- Dark liner between a desktop robot's camera and the plate above it; it also closes the housing beside three moving arms.
- Datum: robot's axis, table at z = 0. Each arm, at −90°, 30° and 150°, has u outward and v anticlockwise.
- Camera on the axis: 8.5 mm square to z 30.5, then a 10 mm lens to z 36. It needs 67° free all round. The screw heads on its board reach z 28.7.
- Cover above: underside z 55.8 at radius 54, rising outward at 15°; opening radius 50. Its arm slots are 25.6 mm wide at z 26.8, each side leaning out 3°.
- Cover bosses, 6.4 mm, end at z 51 over posts ending at z 49, at u/v 76/−30 and 58/44 on each arm; 2.9 mm screws join them.
- Arms sweep v −10.5 to 5.6, from u 37 outward.
- Servo cradles fill u 58 to 119.4, v 4.2 to 13.5, up to z 54; servos behind them, up to z 51.
- Each cradle's floor closes its trough below, with its top at z 26. Inward of u 56.2 it is raised to z 39 to 41, over the main board, which lies at z 30 to 31.6, has a hole of radius 24 round the axis and reaches u 54.
- A key must reach each shaft at u 98.7, z 41, from −v.
- 500 a year.

The camera wants a dark, open surround, and the arms want a smooth trough each. One moulding in black ABS, with 2 mm walls, does both.

The cone runs from a flat floor at z 31.5 to a rim of radius 49.6 at z 54.3. Seen from the lens, that rim lies almost 70° off the axis, so the 67° view stays free. The floor's 13.5 mm hole passes the camera's square body, which measures 12 mm across its corners.

From the rim, a skirt follows the cover's underside 0.3 mm below it. The trough walls stand 0.3 mm behind the cover's slots, and on the +v side they are cut away round the servo and its cradle.

Six wells surround the cover's bosses. Each has a 2 mm floor that fills the gap between boss and post, so the cover's screws clamp the funnel too.

The lens hole and the three 5 mm key holes are drilled after moulding; the key holes would otherwise need three side cores.

CAD program (build123d, mm):

```python
"""Funnel."""

import math
from functools import cache
from build123d import *

def sin(angle):
    return math.sin(math.radians(angle))


def cos(angle):
    return math.cos(math.radians(angle))


def tan(angle):
    return math.tan(math.radians(angle))


ARMS = {"front": -90, "right": 30, "left": 150}
PORT_BAY = 90
SHOULDER_U, SHOULDER_Z = 98.7, 41  # the arms' shafts
SHELL_WALL = 2.4
FOOT_R = 141.7
FOOT_LEAN = 15
DISH_R, DISH_Z, DISH_SLOPE, CREST = 54, 58.3, 15, 9
SLOT_Z = 26.8
SLOT_HALF = 12.8
SLOT_DRAFT = 3
SLOT_ROUND = 3
SLOT_U = 33
SHELL_SCREWS = [(76, -30), (58, 44)]  # u, v at each arm
SHELL_BOSS_Z = 51
BOSS_D = 6.4
CLEAR_D = 3.3
DRAFT = 1
LEDGE_Z = 24
TOWER_Z, TOWER_WALL = 49, 1.8
FUNNEL_WALL, FUNNEL_R, SKIRT_R = 2, 49.6, 90
FUNNEL_Z, FUNNEL_FLOOR_R, LENS_HOLE_D = 31.5, 14.2, 13.5  # its flat floor, over the camera's board
LINER_GAP = 0.3
KEY_HOLE_D = 5  # in each trough's wall, on the shoulder's axis, for the key to the shaft's screw
FRAME_U = (58, 119.4)
FRAME_TOP = 54
FRAME_FLOOR = 2
STEP_U, STEP_Z = 56.2, 41  # the floor steps up over the main board


def turn(angle, u, v):
    return u * cos(angle) - v * sin(angle), u * sin(angle) + v * cos(angle)


def at_arms(points):
    return [turn(angle, u, v) for angle in ARMS.values() for u, v in points]


def outline(*points):
    """A face through corners (x, y) or (x, y, radius)."""
    with BuildSketch() as face:
        Polygon(*[p[:2] for p in points], align=None)
        for p in points:
            if len(p) > 2:
                fillet(face.vertices().sort_by_distance((*p[:2], 0))[0], p[2])
    return face.sketch


def turned(*points):
    """A profile of (r, z) or (r, z, radius), revolved about z."""
    with BuildPart() as solid:
        with BuildSketch(Plane.XZ):
            add(outline(*points))
        revolve(axis=Axis.Z)
    return solid.part


def peg(d, z0, z1, draft=DRAFT):
    """A cone that is d across at z0 and grows toward z1."""
    return turned((0, z0), (d / 2, z0), (d / 2 + abs(z1 - z0) * tan(draft), z1), (0, z1))


def along_u(section, u0, u1):
    """A prism along x with this section in (y, z)."""
    with BuildPart() as solid:
        with BuildSketch(Plane.YZ.offset(u0)):
            add(section)
        extrude(amount=u1 - u0)
    return solid.part


def three(shape, first=ARMS["front"]):
    return [shape.rotate(Axis.Z, first + 120 * k) for k in range(3)]


def foot_r(z, inset=0):
    return FOOT_R - inset / cos(FOOT_LEAN) - z * tan(FOOT_LEAN)


def dish_z(r, inset=0):
    return DISH_Z - inset / cos(DISH_SLOPE) + (r - DISH_R) * tan(DISH_SLOPE)


def crest(inset=0):
    """The rounded corner between dish and feet, as (r, z, radius)."""
    z = dish_z(foot_r(0, inset), inset) / (1 + tan(DISH_SLOPE) * tan(FOOT_LEAN))
    return foot_r(z, inset), z, CREST - inset


def slot_half(z, more=0):
    return SLOT_HALF + more + (z - SLOT_Z) * tan(SLOT_DRAFT)


UNDER_SHELL = SHELL_WALL + LINER_GAP
LINER_Z = LEDGE_Z + FRAME_FLOOR + LINER_GAP
FUNNEL_FOOT_Z = FUNNEL_Z - FUNNEL_WALL


@cache
def funnel_envelope():
    """All that lies under the funnel's face and under the shell."""
    with BuildPart() as envelope:
        add(turned((0, LINER_Z - 1), (foot_r(LINER_Z - 1, UNDER_SHELL), LINER_Z - 1), crest(UNDER_SHELL), (FUNNEL_R, dish_z(FUNNEL_R, UNDER_SHELL)),
                   (FUNNEL_FLOOR_R, FUNNEL_Z), (0, FUNNEL_Z)).rotate(Axis.Z, PORT_BAY))
    return envelope.part


def trough(more, u0):
    return along_u(outline((-slot_half(LINER_Z, more), LINER_Z), (slot_half(LINER_Z, more), LINER_Z), (slot_half(90, more), 90), (-slot_half(90, more), 90)), u0, 150)


@cache
def funnel_openings():
    """The arms' troughs and the wells round the shell's bosses."""
    with BuildPart() as notch:
        add(trough(LINER_GAP, SLOT_U - 3))
        split(bisect_by=Plane((SLOT_U, 0, 43), z_dir=(cos(SLOT_DRAFT), 0, sin(SLOT_DRAFT))))
        fillet([e for e in notch.edges() if e.center().X < SLOT_U + 2 and 40 < e.center().Z < 80], SLOT_ROUND)
    with BuildPart() as openings:
        add(three(notch.part))
        with Locations(*at_arms(SHELL_SCREWS)):
            add(peg(BOSS_D + 0.4, SHELL_BOSS_Z, 90, 2))
            add(peg(CLEAR_D, TOWER_Z, SHELL_BOSS_Z + 1))
    return openings.part


@cache
def funnel_moulding():
    with BuildPart() as liners:
        add(trough(LINER_GAP + FUNNEL_WALL, SLOT_U - 3))
        with BuildSketch(Plane.XZ):  # over the main board
            add(outline((0, 20), (STEP_U + 0.4, 20), (STEP_U, STEP_Z - FUNNEL_WALL), (SLOT_U - 1.8, STEP_Z - FUNNEL_WALL), (SLOT_U - 2.8, 91), (0, 91)))
        extrude(amount=30, both=True, mode=Mode.SUBTRACT)
        with BuildSketch(Plane.XZ):  # round the servo and its frame
            add(outline((STEP_U - 2, 20), (FRAME_U[1] + 0.8, 20), (FRAME_U[1] + 0.2, FRAME_TOP - 1, 2), (FRAME_U[0] + 1, FRAME_TOP - 1, 2), (FRAME_U[0] - 0.2, STEP_Z - FUNNEL_WALL),
                        (STEP_U - 2, STEP_Z - FUNNEL_WALL)))
        extrude(amount=-30, mode=Mode.SUBTRACT)
    with BuildPart() as funnel:
        add(turned((0, FUNNEL_FOOT_Z), (FUNNEL_FLOOR_R + 1, FUNNEL_FOOT_Z),
                   (FUNNEL_R + 0.8, dish_z(FUNNEL_R + 0.8, UNDER_SHELL + FUNNEL_WALL)), (SKIRT_R, dish_z(SKIRT_R, UNDER_SHELL + FUNNEL_WALL)),
                   (SKIRT_R + 1, 80), (0, 80)).rotate(Axis.Z, PORT_BAY))
        add(three(liners.part))
        with Locations(*at_arms(SHELL_SCREWS)):
            add(peg(BOSS_D + 0.4 + 2 * TOWER_WALL, TOWER_Z, 70, 2))
        add(funnel_envelope(), mode=Mode.INTERSECT)
        add(funnel_openings(), mode=Mode.SUBTRACT)
    return funnel.part


def key_holes():
    """Where each hole enters a trough's wall, with z pointing in."""
    return [Rot(0, 0, angle) * Location((SHOULDER_U, -slot_half(SHOULDER_Z, LINER_GAP + FUNNEL_WALL), SHOULDER_Z), (-90, 0, 0)) for angle in ARMS.values()]


@cache
def make_funnel():
    with BuildPart() as funnel:
        add(funnel_moulding())
        with Locations(*key_holes()):
            Cylinder(KEY_HOLE_D / 2, 3 * FUNNEL_WALL, mode=Mode.SUBTRACT)
        Hole(LENS_HOLE_D / 2)
    return funnel.part


result = make_funnel()
```
